A gripper's wrist shaft turns through 90°, and the control must know when it has reached each end. One small part on the shaft's rear end should signal this, and also hold the rear bearing. Distances run backward from the bearing's rear face.

1. The bearing is a 6203: 17 mm bore, inner ring about 24 mm outside. The shaft ends 0.5 mm inside that face, with an M8 thread.
2. Two M8 inductive switches point at the axis, 90° apart. They stand at 13 mm, with their faces 16.7 mm from the axis, and respond to steel within 1.5 mm.
3. All this lies in a fixed bore of 34 mm.
4. The part carries no torque beyond its own inertia.
5. It must not trip a switch in between.

40 a year.

The switches need steel, and the bearing needs a flat clamping face, so I turn the part from C45 bar and mill one lobe on it.

The foot is 24 mm across and 8 long, and presses on the inner ring alone. As the shaft ends 0.5 mm short, the countersunk M8 screw draws the ring tight and not the shaft's end. The screw's friction also holds the cam's angle, which is set at assembly; with no torque to carry it needs no key.

From 8 to 18 mm the core is 22 mm across, with a lobe 6 mm wide that reaches 16 mm from the axis. The switches look at the middle of that length. The lobe passes them at 0.7 mm, well inside their range, while the core stays 5.7 mm away and leaves them off. In the 34 mm bore the lobe keeps 1 mm.

The part in OpenSCAD (millimetres):

```openscad
// Roll cam.

$fn = 96;

M = 8;
CLEAR = 9;  // clearance hole for M8
LEAD = 0.5;  // chamfer on the foot's edge, at the bearing
CAM_D = 32;
CAM_CORE = 22;
CAM_LOBE = 6;
CAM_FOOT = [24, 8];
CAM_L = 18;
CAM_FILLET = 3.2;  // between core and lobe
eps = 0.01;


module foot() {
    r = CAM_FOOT[0] / 2;
    rotate_extrude()
        polygon([[0, 0], [r - LEAD, 0], [r, LEAD], [r, CAM_FOOT[1]], [0, CAM_FOOT[1]]]);
}


module flat() {
    intersection() {
        offset(r = -CAM_FILLET) offset(delta = CAM_FILLET) union() {
            circle(d = CAM_CORE);
            translate([0, -CAM_LOBE / 2]) square([CAM_D, CAM_LOBE]);
        }
        circle(d = CAM_D);
    }
}


// Countersunk through hole, down from z = 0.
module countersunk(m, depth) {
    head = 1.12 * m;
    rotate_extrude()
        polygon([
            [0, eps],
            [head + eps, eps],
            [CLEAR / 2, CLEAR / 2 - head],
            [CLEAR / 2, -depth - eps],
            [0, -depth - eps]
        ]);
}


difference() {
    union() {
        foot();
        translate([0, 0, CAM_FOOT[1]])
            linear_extrude(CAM_L - CAM_FOOT[1]) flat();
    }
    translate([0, 0, CAM_L]) countersunk(M, CAM_L);
}
```
